A sensor drum turns in a small open cage on the side of a buoy. This part is the cage's top: it ties the pillars together and keeps ropes and hands off the drum.

- Four pillars, 7 mm across, with M4 threads 9 mm deep in their ends, on a 46.5 mm radius at 45, 135, 225 and 315 degrees. Their ends are level.
- The drum, 76 mm across, turns 6 mm below those ends and must never be touched.
- Screw heads are 7 mm across and should not overhang the edge.
- Load: someone leans a hand on the middle, 100 N.
- Splashed and submerged in sea water and oil, to 20 m.
- Four a year, two on each buoy.

A flat disc does this job, and laser cutting gives it without tooling. I take 3 mm 5052 sheet, which stands sea water, and anodise it.

At 102 mm diameter it covers the drum with 13 mm to spare all round. The screw heads reach a 50 mm radius, 1 mm inside the edge. The four 4.5 mm holes are cut in the same pass, and their half millimetre of play lets the pillars find their places.

For the hand I treat the disc as a strip between opposite pillars: 100 × 93 / 4 = 2,325 N mm on a section of 93 × 3² / 6 = 139.5 mm³, as the other two holes take 9 mm out of the width, so 17 MPa. It stays far from yield and well clear of the drum 6 mm below.

CAD program (CadQuery, mm):

```python
"""Pod lid."""

import math
import cadquery as cq


def polar(r, angle):
    return r * math.cos(math.radians(angle)), r * math.sin(math.radians(angle))


def around(r, count, start=0):
    return [polar(r, start + 360 * k / count) for k in range(count)]


CLEAR = {2.5: 2.9, 3: 3.4, 4: 4.5, 5: 5.5, 6: 6.6, 8: 9}
POD_FLANGE_D = 102
POD_LID_T = 3
PILLAR_AT = around(46.5, 4, 45)

result = (
    cq.Workplane("XY")
    .circle(POD_FLANGE_D / 2)
    .pushPoints(PILLAR_AT)
    .circle(CLEAR[4] / 2)
    .extrude(POD_LID_T)
)
```
